Keep rain out of the control panel of an outdoor lifting machine. The panel is an open-backed steel tray, screwed against the flat painted side of a column.

- Tray rim: 192 × 116 mm outside, 2 mm thick; the bare edge faces the column.
- Two spacers inside the tray set the gap between rim and column at 1.7 mm.
- Cables pass through a 40 mm hole in the column at the tray's centre; the screws are 42 mm above and below it. All of these must stay clear.
- The column's flat face reaches 100 mm to either side of the centre.
- Sun, frost and washing down; the panel is opened for service now and then.
- 100 a year.

A closed frame under the rim does this. I choose EPDM because it stands sun, frost and water. At 2 mm thick in a 1.7 mm gap it is squeezed by 0.3 mm, or 15%; the spacers set that, not the fitter's arm.

The frame is 8 mm wide and centred on the rim's 2 mm edge, so 3 mm is left on either side if the tray sits a little off. That makes it 198 × 122 mm outside, just within the column's face, and 182 × 106 mm inside, clear of the cable hole and the screws.

A hundred a year doesn't pay for a cutting die, so it is cut from sheet by laser.

The model, in build123d:

```python
"""Panel gasket."""

import math
from build123d import *

def tan(angle):
    return math.tan(math.radians(angle))


def both(size):
    return -size, size


PANEL = (192, 116, 82)
PANEL_T = 2
GASKET_T = 2
GASKET_W = 8
Z = Vector(0, 0, 1)


def outline(points):
    """A polygon; a third number rounds that corner, as far as its two sides leave room."""
    corners = [Vector(*p[:2]) for p in points]
    sides = [b - a for a, b in zip(corners, corners[1:] + corners[:1])]
    turns = [sides[k - 1].get_angle(way) for k, way in enumerate(sides)]
    backs = [p[2] * tan(turn / 2) if len(p) == 3 else 0 for p, turn in zip(points, turns)]
    room = [min(1, way.length / (a + b or 1e-9)) for way, a, b in zip(sides, backs, backs[1:] + backs[:1])]
    backs = [back * min(room[k - 1], room[k]) for k, back in enumerate(backs)]
    edges = []
    for k, corner in enumerate(corners):
        before, after = sides[k - 1].normalized(), sides[k].normalized()
        start, end = corners[k - 1] + before * backs[k - 1], corner - before * backs[k]
        if (end - start).length > 1e-6:
            edges.append(Edge.make_line(start, end))
        if backs[k] > 1e-6:
            edges.append(Edge.make_tangent_arc(end, before, corner + after * backs[k]))
    with BuildSketch() as shape:
        add(Face(Wire(edges)))
    return shape.sketch


def oblong(xs, ys, r=0):
    return outline([(x, y, r)[: 3 if r else 2] for x, y in ((xs[0], ys[0]), (xs[1], ys[0]), (xs[1], ys[1]), (xs[0], ys[1]))])


def plate(shape, thick, *holes, windows=(), cuts=()):
    """A flat piece: its outline less windows and holes (diameter, places), extruded; cuts are drilled afterwards."""
    with BuildPart() as piece:
        with BuildSketch():
            add(shape)
            for window in windows:
                add(window, mode=Mode.SUBTRACT)
            for d, spots in holes:
                with Locations(*spots):
                    Circle(d / 2, mode=Mode.SUBTRACT)
        extrude(amount=thick, dir=Z)
        if cuts:
            add(list(cuts), mode=Mode.SUBTRACT)
    return piece.part


frame = lambda out: oblong(both((PANEL[0] - PANEL_T + out) / 2), both((PANEL[1] - PANEL_T + out) / 2), 2)

result = plate(frame(GASKET_W), GASKET_T, windows=[frame(-GASKET_W)])
```
